The sloping front of a grinder's lid has an air opening that needs a guard against fingers, stones and leaves. The lid is painted aluminium sheet and the guard lies on its outside.

Measure from the middle of the slope's lower edge. The slope is flat, 142 mm high, 156 mm wide at the foot and 162 mm at the top. The opening is symmetrical: 104 mm wide at 22 mm up, 126 mm at 106 mm, then drawn in by a large curve to its top at 128 mm. The guard must not reach over the bends at the slope's edges.

It sits in sun, rain and grinding dust, is wiped down daily, and gets knocked by hoses. It carries no other load. Please allow for 150 a year.

Bare stainless 304 suits a piece full of small holes, where paint would clog or chip. At 1 mm it is stiff enough over an opening of this size. Outline and holes come from one laser program, so no punch is needed.

The outline follows the opening with an overlap of about 10 mm, which gives a band all round for bonding it to the lid. That makes it 145 mm wide at most, and its top ends 4 mm below the slope's upper edge.

The holes are 5 mm, too small for a finger. They stand 10 mm apart in staggered rows 9 mm apart, so at least 5 mm of metal stays between them. Each hole serves 90 mm² of sheet, which makes 22 % of the field open.

Only holes that lie wholly within the opening are cut, 126 in all. The pattern could take ten more at its edge: an outermost pair in each of the rows 53, 80, 98, 116 and 125 mm up. They would reach as much as 2.9 mm over the lid's metal, where they would collect dust and narrow the bonding band to 6.6 mm. Without them the band is 9 mm wide at its narrowest.

The part in CadQuery (millimetres):

```python
"""Lid grille, drawn where it sits on the machine: the middle of the slope's lower edge is at (0, 320, 965), and the slope rises toward +y at 28.5 degrees."""

import cadquery as cq

X = cq.Vector(1, 0, 0)
PROW_X = 78
PROW_Y = 320
LID_BROW = cq.Vector(81, 445, 1033)

LID_LIP = cq.Vector(PROW_X, PROW_Y, 965)
grille_plane = cq.Plane(origin=LID_LIP - X * PROW_X, xDir=X, normal=X.cross(LID_BROW - LID_LIP))


def grille_plate(less):
    """The grille without its holes, lying flat, with its edge drawn in by less."""
    right = [(62 - less, 12 + less), (73 - less, 116 - less), (34, 138 - less)]
    left = [(-x, y) for x, y in reversed(right)]
    return (
        cq.Workplane("XY")
        .polyline(right + left)
        .close()
        .extrude(1)
        .edges("|Z and <Y")
        .fillet(4)
        .edges("|Z and (<X or >X)")
        .fillet(6)
        .edges("|Z and >Y")
        .fillet(40)
    )


spots = [((k + row % 2 / 2) * 10, 26 + row * 9) for row in range(12) for k in range(-6, 7)]
opening = grille_plate(10)  # in the lid; a hole is cut only where all of it lies within this
inside = opening.solids().val()
rim = opening.faces("<Z").wires().val()
places = [
    (x, y)
    for x, y in spots
    if inside.isInside(cq.Vector(x, y, 0.5)) and rim.distance(cq.Vertex.makeVertex(x, y, 0)) >= 5 / 2
]

grille = (
    grille_plate(0)
    .faces(">Z")
    .workplane(origin=(0, 0, 0))
    .pushPoints(places)
    .hole(5)
)

result = cq.Workplane(obj=grille.solids().val().moved(grille_plane.location))
```
